Under the deck of a welded machine platform, a hollow cross beam closes the way between two bays. Two cables have to pass through it at mid-height: a motor cable of 13 mm, whose plug is about 40 mm across, and a signal cable of 5 mm. They are pulled in after painting and must not snag inside the beam or chafe at the ends.

The beam is 120 mm wide with 5 mm walls, and is of weldable steel. We cut a round hole in both walls to suit whatever you choose. Take the beam's middle as datum; there is free space for 100 mm on either side of it. The beam must not be left weaker than it need be. We build 60 platforms a year, with one of these in each.

A plain tube does this: it leads the cables across the hollow beam, and welded in, it ties the two cut walls together again. I take standard 60.3 mm conduit with a 2.9 mm wall, in S235 so that it welds to the beam.

The bore is 54.5 mm. With a 40 mm plug and the 5 mm cable side by side, 9.5 mm is left, enough for a thin bush at each end. Push-in end bushes are sold for this tube, so its ends need no flare or machining.

It is sawn to 140 mm. That leaves 10 mm standing out of each side of the 120 mm beam, room for a weld all round and for a bush to sit clear of it.

The model, in CadQuery:

```python
"""Short conduit. It lies along z with one end at the origin, so the beam's middle is at z = 70."""

import cadquery as cq

BEAM_W = 120
CONDUIT_D = 60.3
CONDUIT_BORE = 54.5
CONDUIT_OUT = 10


def make_ring(d, bore, high):
    """A plain tube from z = 0 up."""
    return cq.Workplane("XY").circle(d / 2).circle(bore / 2).extrude(high)


result = make_ring(CONDUIT_D, CONDUIT_BORE, BEAM_W + 2 * CONDUIT_OUT)
```
